The back of our hotel robot is an advertising screen, and this is its housing. The screen's centre lies 213 mm behind the body's axis and 736 mm above the floor, tilted 4 degrees to look up at people.

From that centre, in the screen's plane: the visible area is 268 x 476 mm, the module 288 x 497. A steel tray lies 14 mm behind the glass. It has 3.4 mm holes at ±110 across, 261 up and 255 down. An emergency stop sits 315 mm down in a red guard 80 mm high, 82 wide at the foot and 51 at the top.

The side shells end 184 mm behind the axis at height 676, and 199 mm at 1,040. Below the screen the body swells to a radius of 251 mm at height 374; cover a gap there that widens from 280.2 mm at the foot to 281.6 mm at the top. No screws may show. Blows on the button go to the tray. 1,000 a year.

The tilt makes the housing a wedge: nearly flush with the body at the top, and standing out at the foot. Its face is 300 x 545 mm. An apron 280 mm wide hangs from it, follows the swelling body and surrounds the stop button. Straight edges would leave only 0.1 mm a side at the foot of the gap, too little for mouldings of this size. So they lean with the gap, from 279.2 mm apart at the foot to 280.6 mm at the top, which leaves 0.5 mm all the way. One ABS moulding with 4 mm walls avoids a joint across the back.

The screen shows through a recess 11.5 mm deep, whose sides lean 2 degrees. The bezel hides the module's edge. The glass lies 12 mm behind the face. A rim that ended right on it would press wherever the module is a little thick or the rim a little long, so the recess's rim ends 0.5 mm short of the glass. Four cored bosses reach back 26 mm from the face to the tray, where tapping screws enter from inside.

The opening for the red guard leaves 0.5 mm all round, with sides at 3 degrees, as the mould's halves shut on each other there. The mould opens square to the screen, so recess, opening and bosses need no slides. The long inside corners have 1 mm fillets; larger ones would thicken the corner and sink the outer edge.

CAD program (CadQuery, mm):

```python
"""Rear cover. Display housing and apron, in the coordinates of the housing's face.

The origin is the middle of that face's top edge: 278 up the face from the screen's centre, and 12 in front of the glass.
"""

import math
import cadquery as cq

BIG_WALL = 4
BIG_ROUND = 1  # inside the long corners; more would sink their outer edge
SEAM = 0.5  # between neighbouring shells
BODY_SEAM = 1  # between base and body, under the apron
DRAFT = 1  # the housing's top leans by this much, and the screen's recess by twice as much
SHUT_OFF = 3  # and by this much round an opening where the mould's halves shut on each other
FAR = 400  # beyond everything, for cutting bodies
SIDES = (-1, 1)  # left, right
BODY_Z, BODY_R = 374, 251  # seam between base and body
BELT_Z = 676
HIP = (184, 200, 199, 7)  # the body's section at BELT_Z: front, rear, half width, squareness of the front
REAR_FULL = 5
CROWN = 0.06
BACK = [(186, 440), (184, BELT_Z), (199, 1040)]  # x, z: where the shells meet the display housing
APRON_W, APRON_MID, APRON_LEAN = 280, 425, 0.008  # width at this height; each edge leans out with the gap, by so much per mm
FACE_TOP, FACE_H, FACE_W, FACE_TILT, FACE_FLARE = (206, 1014), 545, 300, 4, 14  # display housing
SCREEN_H, SCREEN_W, SCREEN_DOWN, SCREEN_DEEP = 476, 268, 40, 12
SCREEN_V = -SCREEN_DOWN - SCREEN_H / 2
GLASS_GAP = 0.5  # the recess's rim ends so far short of the glass
STOP_V, STOP_H, STOP_W, STOP_TAPER = -593, 80, 82, 79  # red guard of the stop button
MODULE = (288, 497, 14)
TRAY_Y = 110
TRAY_DEEP = SCREEN_DEEP + MODULE[2]
COVER_BOSSES = [(s * TRAY_Y, v) for s in SIDES for v in (-17, -533)]


def tan(angle):
    return math.tan(math.radians(angle))


def polar(r, angle):
    return cq.Vector(r * math.cos(math.radians(angle)), r * math.sin(math.radians(angle)), 0)


def below(z):
    """All that lies below this height."""
    return cq.Workplane("XY", origin=(0, 0, z)).rect(3000, 3000).extrude(-1500)


def oblong(at, length, width, radius):
    """A rectangle with round corners, as a sketch."""
    return cq.Sketch().rect(length, width).vertices().fillet(radius).moved(cq.Location(at))


def inside_corners(part):
    """The edges at which two faces meet in a sharp hollow corner."""
    solid = part.solids().val()

    def hollow(edge):
        middle = edge.positionAt(0.5)
        faces = edge.ancestors(solid, "Face").Faces()
        m, n = faces[0].normalAt(middle), faces[-1].normalAt(middle)
        return m.cross(n).Length > 0.5 and solid.isInside(middle + (m - n) * 0.01)

    return part.edges().filter(hollow)


def screw_boss(length, d=6, pilot=2.4):
    """A drafted post for a tapping screw, cored right down to the wall that it stands on."""
    post = cq.Solid.makeCone(d / 2, d / 2 + length * tan(0.75), length)
    core = cq.Solid.makeCone(pilot / 2, pilot / 2 - length * tan(0.55), length)
    return cq.Workplane(obj=post).cut(cq.Workplane(obj=core))


def squircle(angle, front, rear, half, full):
    """Radius of the body's section: nearly square with a slight crown in front, rounder behind."""
    way = polar(1, angle)
    radius = lambda depth, n: (abs(way.x / depth) ** n + abs(way.y / half) ** n) ** (-1 / n)
    if way.x > 0:
        return radius(rear, REAR_FULL)
    return radius(front, full) + (radius(front, 2) - radius(front, full)) * CROWN * way.x ** 4


def lower_radius(angle, z):
    """The round base flows into the square waist."""
    t = min(max((z - BODY_Z) / (BELT_Z - BODY_Z), 0), 1)
    blend = t * t * (3 - 2 * t)
    round_r, square_r = BODY_R - (z - BODY_Z) * tan(0.6), squircle(angle, *HIP) + (BELT_Z - z) * tan(0.6)
    return round_r + (square_r - round_r) * blend


def skin_point(angle, z, inset=0):
    """A point of the skin, or inset behind it."""
    after, before = (polar(lower_radius(a, z), a) for a in (angle + 0.1, angle - 0.1))
    along = (after - before).normalized()
    return polar(lower_radius(angle, z), angle) + cq.Vector(-along.y, along.x, 0) * inset + cq.Vector(0, 0, z)


def lower_body(inset=0):
    wires = []
    for z in range(BODY_Z - 60, BELT_Z + 70, 30):
        ring = [skin_point(a, z, inset) for a in range(0, 360, 5)]
        edge = cq.Edge.makeSpline(ring, periodic=True, parameters=list(range(len(ring) + 1)))
        wires.append(cq.Wire.assembleEdges([edge]))
    return cq.Workplane(obj=cq.Solid.makeLoft(wires))


FACE = cq.Plane((FACE_TOP[0], 0, FACE_TOP[1]), (0, 1, 0), (1, 0, tan(FACE_TILT)))  # x across, y up the display, z outward


def local(part):
    """A part of the whole machine, in the coordinates of the display's face."""
    return cq.Workplane(obj=part.val().moved(cq.Location(FACE).inverse))


def behind():
    """All behind the seam between the shells and the display housing."""
    line = [(BACK[0][0], 250), *BACK, (BACK[-1][0], 1150)]
    return cq.Workplane("XZ").polyline(line + [(FAR, 1150), (FAR, 250)]).close().extrude(FAR, both=True)


def wedge(inset=0):
    """The display housing, in the coordinates of its face."""
    def ring(w):
        top, foot = -inset - w * tan(DRAFT), -FACE_H + inset + w * tan(FACE_TILT)
        return oblong((0, (top + foot) / 2, w), FACE_W - 2 * inset - 2 * w * tan(FACE_FLARE), top - foot, 6 - inset)
    return cq.Workplane("XY").placeSketch(ring(-inset), ring(-100)).loft(ruled=True)


def screen_recess(grow, deep):
    def ring(w):
        more = grow + (w + deep) * tan(2 * DRAFT)
        return oblong((0, SCREEN_V, w), SCREEN_W + 2 * more, SCREEN_H + 2 * more, 1.5 + more)
    return cq.Workplane("XY").placeSketch(ring(-deep), ring(60)).loft(ruled=True)


def stop_cup(grow, start, end):
    """The trapezoid round the stop button, in the coordinates of the display's face."""
    def ring(w):
        more = grow + w * tan(SHUT_OFF)  # each side moves out by this much
        return (
            cq.Sketch()
            .trapezoid(STOP_W + 2 * more / tan(STOP_TAPER / 2), STOP_H + 2 * more, STOP_TAPER)
            .vertices()
            .fillet(7 + grow)
            .moved(cq.Location((0, STOP_V, w)))
        )
    return cq.Workplane("XY").placeSketch(ring(start), ring(end)).loft(ruled=True)


def apron_zone():
    """Its upright edges stay one seam inside the gap in the lower shell."""
    foot, top = BODY_Z + BODY_SEAM, BODY_Z + BODY_SEAM + 104
    low, high = (APRON_W / 2 + (z - APRON_MID) * APRON_LEAN for z in (foot, top))
    return (
        cq.Workplane("YZ", origin=(150, 0, 0))
        .polyline([(-low, foot), (low, foot), (high, top), (-high, top)])
        .close()
        .extrude(200)
    )


cover = (
    wedge()
    .faces(">Z").edges().fillet(2)
    .intersect(local(behind()))
    .union(local(lower_body().intersect(apron_zone())))
)
# under the housing, where the apron hangs
cover = inside_corners(cover).sort(lambda e: e.Length())[-1].fillet(BIG_ROUND)
cover = (
    cover
    .cut(wedge(BIG_WALL))
    .cut(local(lower_body(BIG_WALL).intersect(below(BODY_Z + 112))))
    .union(screen_recess(BIG_WALL, SCREEN_DEEP - GLASS_GAP).intersect(below(-1)))
)
# behind the bezel
cover = inside_corners(cover).filter(lambda e: 1 - FACE_H <= e.positionAt(0.5).y <= 0).fillet(BIG_ROUND)
cover = cover.cut(screen_recess(0, SCREEN_DEEP + 1)).cut(stop_cup(SEAM, -40, 20))
for u, v in COVER_BOSSES:
    cover = cover.union(screw_boss(TRAY_DEEP - 2).translate((u, v, -TRAY_DEEP)))

result = cover
```
